Six upright members carry the rotors of a seed-sowing drone in damp air; we need 180 a year. Positions run outward from the hub's axis and up from the member's top edge.

The 5 mm flange on top has 22.6×5.2 slots at 254, 465.5 and 600, an end notch from 652.2 to 658.5, and M4 holes at 374, 557 and 643. With the 5 mm ring above, it shares a notch from 106 to 112.3, 9.95×5 slots at 123.5 and 144.5, and a hole at 134.

The 5 mm bottom plate lies at -106, with 17.95×5 slots at 99.5 and 133.5 and a hole at 116.5. Screws reach 23.3 mm.

A 5 mm rib, slotted up to -22.75, drops in at 600. M4 leg bolts cross at (145.4, -64.8) and (194.6, -39.2). The rotor lifts 78 N at 600. A 200 mm bottle rests between the inner ends. Cables need holding, and so does a controller, by 3.6 mm holes at (446, -42) and (480, -42).

A sheet on edge is stiff against lift, so this is 5 mm birch plywood, laser-cut with the grain along the arm. Paint seals it against the damp, cut edges too. The keys and nut traps must still fit, so they stay bare until the frame is together and are then painted where they show.

The depth follows the moment: 45.5 mm at the rotor, 67 mm at 196, then a curve down to the bottom plate. The weakest section is at the screw at 374, where 38.3 mm is left: 78 × 226 / (5 × 38.3² / 6) = 14 MPa, against 44 MPa or more at break.

Tabs 22 mm long sit loosely in the flange's slots. The keys at the hub, 10 and 18 mm long, are 0.05 mm longer than theirs and fix the position.

Each screw meets a square nut in a T-shaped trap, 6.8 mm wide for a 7 mm nut, so the nut stays put before its screw comes. The slot for the rib stops at -23.25, leaving 0.5 mm so that the lap cannot hold the rib up.

The inner edge is an arc of 180 mm radius that cradles the bottle. A 10 mm hole and two tie slots serve the cables, and two 3.6 mm holes the controller.

The model, in CadQuery:

```python
"""Web."""

import math
import cadquery as cq

SHEET = 5  # each lot is gauged, and this size set to it
PLAY = 0.2  # along the arm, a slot is this much wider than its tab
LEAD_IN = 0.5  # chamfer on tabs, keys and half laps
HOLE = 4.5  # ISO 273 clearance for M4
TAB = 22
EDGE_TAB = 6  # tabs in open notches: at the web's outer end and the ring's opening
FRAME_SCREW = 25
CAPTIVE_T = 0.8
SPRING_T = 0.9
NUT_AF, NUT_H = 7, 3.2  # the square nut, DIN 557 form
NUT_GRIP = 0.2  # each lot of nuts is gauged and pressed in, so that none shifts before its screw comes
TRAP_W, TRAP_H = NUT_AF - NUT_GRIP, NUT_H
TRAP_SLOT = 4.2
TRAP_GRIP = 18.5  # from the wood under the screw's washer to the nut
TIP_ROOM = 0.7  # beyond the screw's tip; the slot runs on past the nut so that a stock screw fits
SCREW_REACH = FRAME_SCREW - SPRING_T - CAPTIVE_T
MOTOR_R = 600
HUB_R = 154
RING_IN_R = 106  # for a bottle up to 200 across; a wider one wedges in the cradle
RING_SCREW_R = 134
RING_KEY, RING_KEY_PITCH = 10, 21  # one on each side of the screw, through flange and ring: they take the 310 N that full thrust puts along the arm
PLATE_SCREW_R = 116.5
PLATE_KEY, PLATE_KEY_PITCH = 18, 34  # one on each side of the screw
LOBE = 58.5  # from the motor's axis to the web's outer end
LOBE_SCREW = 43
MID_SCREW_R = 374
TIP_R = MOTOR_R + LOBE
ARM_SCREWS = (MID_SCREW_R, MOTOR_R - LOBE_SCREW, MOTOR_R + LOBE_SCREW)
ARM_TABS = ((RING_SCREW_R + ARM_SCREWS[0]) / 2, (ARM_SCREWS[0] + ARM_SCREWS[1]) / 2)  # the long tabs, half way between screws
ROOT_DEPTH = 106
RIB_DEPTH = 45.5  # also the web's depth under the motor
TAPER = 3  # degrees
NOSE_RADIUS = 35
LAP_DEPTH, LAP_GAP = RIB_DEPTH / 2, 0.5  # half lap of web and rib, and the room at its floor
KNEE_R = 196  # where the lower edge turns down to the bottom plate
HEEL_R = 69
CRADLE_RADIUS = 180  # the six inner edges make a cradle for the bottle
HARNESS_HOLE, HARNESS_AT = 10, (128, -38)
FINEST = 3.6
TIE_SLOT, TIE_SLOTS_R, TIE_DEPTH = (5.5, FINEST), (180, 311.5), 13
CONTROLLER_HOLE, CONTROLLER_HOLES_R, CONTROLLER_DEPTH = FINEST, (446, 480), 42
HIP_AT = (170, -52)  # half way between the bolts
LEG_SPLAY = 27.5  # degrees from upright
LEG_BOLT_PITCH = 55.5
LEG_BOLTS = [
    (
        HIP_AT[0] + side * LEG_BOLT_PITCH / 2 * math.cos(math.radians(LEG_SPLAY)),
        HIP_AT[1] + side * LEG_BOLT_PITCH / 2 * math.sin(math.radians(LEG_SPLAY)),
    )
    for side in (-1, 1)
]


def web_depth(r):
    return RIB_DEPTH + (MOTOR_R - r) * math.tan(math.radians(TAPER))


def tab(length, height=SHEET):
    """A tab that stands on y = 0, with a lead-in at both corners."""
    return (
        cq.Workplane("XY")
        .box(length, height, SHEET, centered=(True, False, False))
        .edges("|Z and >Y")
        .chamfer(LEAD_IN)
    )


def nut_trap(clamped=SHEET):
    """A T-slot that runs down from an edge at y = 0, for a frame screw through so much wood above that edge."""
    depth = SCREW_REACH - clamped + TIP_ROOM
    return (
        cq.Workplane("XY")
        .moveTo(0, -depth / 2)
        .rect(TRAP_SLOT, depth)
        .extrude(SHEET)
        .moveTo(0, clamped - TRAP_GRIP - TRAP_H / 2)
        .rect(TRAP_W, TRAP_H)
        .extrude(SHEET)
    )


def half_lap(depth):
    """A slot for a crossing sheet that runs down from an edge at y = 0, with a lead-in at its mouth."""
    half = (SHEET + PLAY) / 2
    return (
        cq.Workplane("XY")
        .polyline([
            (-half - LEAD_IN, 0),
            (-half, -LEAD_IN),
            (-half, -depth),
            (half, -depth),
            (half, -LEAD_IN),
            (half + LEAD_IN, 0),
        ])
        .close()
        .extrude(SHEET)
    )


knee, toe, heel = (KNEE_R, -web_depth(KNEE_R)), (HUB_R, -ROOT_DEPTH), (HEEL_R, -ROOT_DEPTH)
web = (
    cq.Workplane("XY")
    .moveTo(RING_IN_R, 0)
    .lineTo(TIP_R, 0)
    .lineTo(TIP_R, -web_depth(TIP_R))
    .lineTo(*knee)
    .tangentArcPoint(toe, relative=False)
    .lineTo(*heel)
    .radiusArc((RING_IN_R, 0), -CRADLE_RADIUS)
    .close()
    .extrude(SHEET)
    .edges("|Z")
    .edges(">X")
    .edges("<Y")
    .fillet(NOSE_RADIUS)
)

# tabs into the flange
for r in (*ARM_TABS, MOTOR_R):
    web = web.union(tab(TAB).translate((r, 0, 0)))
web = web.union(tab(EDGE_TAB).translate((TIP_R - EDGE_TAB / 2, 0, 0)))

# keys through flange and ring, and into the bottom plate
web = web.union(tab(EDGE_TAB, 2 * SHEET).translate((RING_IN_R + EDGE_TAB / 2, 0, 0)))
plate_key = tab(PLATE_KEY).rotate((0, 0, 0), (0, 0, 1), 180)
for side in (-1, 1):
    web = web.union(tab(RING_KEY, 2 * SHEET).translate((RING_SCREW_R + side * RING_KEY_PITCH / 2, 0, 0)))
    web = web.union(plate_key.translate((PLATE_SCREW_R + side * PLATE_KEY_PITCH / 2, -ROOT_DEPTH, 0)))

# the rib drops in through the middle of the tab under the motor
web = web.cut(half_lap(SHEET + LAP_DEPTH + LAP_GAP).translate((MOTOR_R, SHEET, 0)))

for r in ARM_SCREWS:
    web = web.cut(nut_trap().translate((r, 0, 0)))
web = web.cut(nut_trap(2 * SHEET).translate((RING_SCREW_R, 0, 0)))
web = web.cut(nut_trap().rotate((0, 0, 0), (0, 0, 1), 180).translate((PLATE_SCREW_R, -ROOT_DEPTH, 0)))

web = (
    web.faces(">Z")
    .workplane(origin=(0, 0, 0))
    .pushPoints([(r, -TIE_DEPTH) for r in TIE_SLOTS_R])
    .slot2D(*TIE_SLOT)
    .cutThruAll()
    .pushPoints(LEG_BOLTS)
    .hole(HOLE)
    .pushPoints([HARNESS_AT])
    .hole(HARNESS_HOLE)
    .pushPoints([(r, -CONTROLLER_DEPTH) for r in CONTROLLER_HOLES_R])
    .hole(CONTROLLER_HOLE)
)

result = web
```
